Eighty of these output shafts a year go into the elbows and wrists of robot arms, where each carries up to 75 Nm from a worm wheel to the next arm section. From the wheel's mid-plane, the wheel's hub reaches ±8 mm and has a hexagon bore 19 mm across flats; bearings 17 x 30 x 7 sit against it on both sides, a 17 mm lip seal runs from 15.2 to 18.2 mm, and the next section's hub, 35 mm wide with a 17 mm bore, is centred at 38 mm, with a 5 x 28 mm key and, 90° from that, the tip of an M5 bolt. A slip ring 12.4 mm thick and 20 mm long must sit inside the shaft with its outer end at −15 mm, and its 4.8 mm cable leaves at the far end.

Torque enters by the wheel's hexagon, so I give the shaft one too, 18.88 mm across flats; retaining compound fills the 0.12 mm of play. The hexagon is 16 mm long and stands proud of the 17 mm journals, so its ends also locate the shaft between the two bearings.

The slip ring needs a 12.5 mm bore, but only for its 20 mm. Beyond that I reduce the bore to 8 mm, which passes the cable and leaves metal where the torque runs. There the plain section sees 16 × 75,000 × 17 / (π × (17⁴ − 8⁴)) = 82 MPa. The key seat leaves 1.5 mm over the bore and is the spot to watch, so the material is 42CrMo4.

The far journal is 0.02 mm smaller, so the next hub slides on. A 5.1 mm cross hole takes the bolt's tip. The shaft is turned and bored from both ends; hexagon and key seat are milled.

The part in OpenSCAD (millimetres):

```openscad
// Joint shaft.

$fn = 96;
eps = 0.01;

LANE = 38;
HUB_W = 35;
WHEEL_W = 14;
WHEEL_HEX = 19;
JOINT_RING_D = 12.5;
JOINT_RING_L = 20;
HOUSING_W = 30;
HEX_PLAY = 0.12;  // across a driving hexagon's flats, filled by retaining compound
KEY_DEPTH = 3;  // DIN 6885: in the shaft, for a key 5 wide

start = -HOUSING_W / 2;
end = LANE + HUB_W / 2;
hub = WHEEL_W / 2 + 1;
edge = 0.6;  // lead-in on square edges

module hexagon(across, z0, z1) {
    translate([0, 0, z0])
        cylinder(r = across / 2 / cos(30), h = z1 - z0, $fn = 6);
}

module body() {
    r0 = 17 / 2;
    r1 = 16.98 / 2;
    rotate_extrude()
        polygon([
            [0, start], [r0 - edge, start], [r0, start + edge],
            [r0, 19.5], [r1, 19.5],
            [r1, end - edge], [r1 - edge, end], [0, end]
        ]);
}

module bore() {
    r0 = JOINT_RING_D / 2;
    r1 = 8 / 2;
    seat = start + JOINT_RING_L;
    rotate_extrude()
        polygon([
            [0, start - eps], [r0 + edge + eps, start - eps], [r0, start + edge],
            [r0, seat], [r1 + edge, seat], [r1, seat + edge],
            [r1, end - edge], [r1 + edge + eps, end + eps], [0, end + eps]
        ]);
}

// DIN 6885 seat on the +x side of a shaft along z.
module keyseat(d, w, length, middle) {
    translate([d / 2 - KEY_DEPTH, 0, middle])
        rotate([90, 0, 90])
            linear_extrude(w)
                hull()
                    for (side = [-1, 1])
                        translate([0, side * (length - w) / 2])
                            circle(d = w);
}

difference() {
    union() {
        hexagon(WHEEL_HEX - HEX_PLAY, -hub, hub);
        body();
    }
    bore();
    keyseat(17, 5, 28, LANE);
    // takes the tip of the M5 bolt in the next section's hub
    translate([0, 0, LANE])
        rotate([-90, 0, 0])
            cylinder(d = 5.1, h = 9);
}
```
